This sliding rod carries the head of a desk telescope and sets its height. Heights are in mm above the desk, at the lowest setting.

- Below: a foot with an M6 x 1 stud, 10 mm long, meets the rod's end face at 61.
- Guide: a collar with an 11.5 mm bore from 191 to 206. An M5 screw clamps the rod there with up to 300 N.
- Top: the head's 11.5 mm socket, from its mouth at 218.5 to its floor at 231. An M4 x 0.7 screw enters it at 224.5. The head must turn all round, and must not lift off when that screw is merely eased.
- An M2.5 x 4 screw with a 4.5 mm head goes in the rod's side, just clear of the collar's top.

The rod rises 130 mm. It carries 45 N down and 0.5 N·m of bending. Indoor use; 300 a year.

The end faces lie at 61 and 231, so the rod is 170 mm long. I turn it from C360 brass and grind it to 11.44 mm, because the same surface slides in the collar and turns in the socket with 0.06 mm of play.

A groove 4.5 mm wide takes the tip of the M4 screw and lets the head turn all round. Its floor is 7 mm in diameter, so it is 2.2 mm deep. The screw must come out about three turns before the head can lift off. Even if the neck took all the bending, 500 N·mm / 33.7 mm³ is only 15 MPa.

The lower end is tapped M6 for 12 mm, with the drill 3 mm deeper for the tap. The M2.5 hole sits 147.75 mm from the lower end, which holds the small screw's head 0.5 mm above the collar. Both ends have 0.5 mm chamfers.

The model, in CadQuery:

```python
"""Rod. Its lower end lies on z = 0, which is 61 mm above the desk at the lowest setting."""

import cadquery as cq

PLAY = 0.06  # running fits, off the shaft
TILT_Z = 250
CLEVIS_FOOT = -31.5
SOCKET_L = 12.5
PAN_SCREW_Z = -25.5
COLUMN_L = 160
COLUMN_Z = 37
COLLAR_L = 9
ROD_D = 11.5
ROD_L = 170
ROD_GROOVE_D = 7
ROD_GROOVE_W = 4.5
STUD_D = 6
STUD_TAP = 12
STOP_SCREW_TAP = 5
SCREW_D = 2.5
SCREW_HEAD = 4.5
COLLAR_Z = COLUMN_Z + COLUMN_L
ROD_Z = TILT_Z + CLEVIS_FOOT + SOCKET_L - ROD_L
ROD_GROOVE_Z = TILT_Z + PAN_SCREW_Z - ROD_Z
STOP_SCREW_Z = COLLAR_Z + COLLAR_L + SCREW_HEAD / 2 + 0.5  # clear of the collar; it catches the rod when nothing below holds it up

rod = (
    cq.Workplane("XY")
    .circle((ROD_D - PLAY) / 2)
    .extrude(ROD_L)
    .faces("<Z or >Z")
    .edges()
    .chamfer(0.5)
)

# keeps the head on until the pan screw is three turns out
groove = (
    cq.Workplane("XY", origin=(0, 0, ROD_GROOVE_Z))
    .circle(ROD_D)
    .circle(ROD_GROOVE_D / 2)
    .extrude(ROD_GROOVE_W / 2, both=True)
)
rod = rod.cut(groove)

stud = cq.Workplane("XY")
rod = rod.cut(stud.circle(STUD_D / 2).extrude(STUD_TAP))
rod = rod.cut(stud.circle((STUD_D - 1) / 2).extrude(STUD_TAP + 3))

stop_screw = cq.Workplane("YZ", origin=(ROD_D / 2, 0, STOP_SCREW_Z - ROD_Z))
rod = rod.cut(stop_screw.circle(SCREW_D / 2).extrude(-STOP_SCREW_TAP))
rod = rod.cut(stop_screw.circle(2.05 / 2).extrude(-(STOP_SCREW_TAP + 2)))

result = rod
```
